- Upright wall across the hollow, welded steel base of a palletizing robot. It separates a fork tunnel from the bay of a drive belt and supports the deck.
- Datum: floor z = 0, middle of the base y = 0.
- Deck underside at z = 128; side walls' inner faces at y = ±347. All are joined to this part.
- On one side the tunnel's roof meets it at z = 80 to 84; on the other, a thin guard at z = 80 to 82.
- A toothed belt crosses it at z = 115 to 130, within y = ±30. The deck has an opening 104 mm wide there.
- A cable tube, 40 wide and 30 high with 4 mm corners, passes through at y = 120, z = 104 and is joined to it.
- When a pallet truck lifts the 415 kg station, about 1 kN comes on this wall.
- Indoors, painted with the base. 200 a year.

The wall only has to tie deck, sides and tunnel roof together and let two things through, so a flat plate is enough. I laser cut it from 6 mm S235, which welds to its neighbours. It measures 694 × 128 mm and fills the section from floor to deck.

The belt passes through a notch in the top edge, 150 wide and 30 deep. Its floor at z = 98 lies 17 mm under the belt. It has to be open at the top, as the belt runs 2 mm higher than the plate's upper edge.

The tube's window is 40.4 × 30.4 mm, 0.2 mm clear all round, so the tube slides through and can still be welded. Some 25 mm of plate remain between window and notch.

At the notch the plate is 98 mm high. One kilonewton spread over 694 mm gives 87 N m there, on a section modulus of 9,600 mm³: 9 MPa.

CAD program (OpenSCAD, mm):

```openscad
// Belt rib, drawn lying flat: x here is the base's y, y is the height z above the floor, and the thickness runs along z.

$fn = 96;

BASE_H = 136;
PLATE = 8;
RIB = 6;
STEM_W = 710;
WALL_H = BASE_H - PLATE;
RIB_NOTCH_W = 150;  // the way for the belt
RIB_NOTCH_H = 30;
DUCT = [40, 30];
DUCT_R = 4;
DUCT_PLAY = 0.4;
DUCT_Y = 120;
DUCT_Z = 104;
width = STEM_W - 2 * PLATE;
t = RIB;

module rounded_rectangle(size, r) {
    offset(r = r)
        square([size[0] - 2 * r, size[1] - 2 * r], center = true);
}

linear_extrude(height = t)
    difference() {
        translate([-width / 2, 0])
            square([width, WALL_H]);
        translate([DUCT_Y, DUCT_Z])
            rounded_rectangle([DUCT[0] + DUCT_PLAY, DUCT[1] + DUCT_PLAY], DUCT_R);
        translate([0, WALL_H])
            rounded_rectangle([RIB_NOTCH_W, 2 * RIB_NOTCH_H], 4);
    }
```
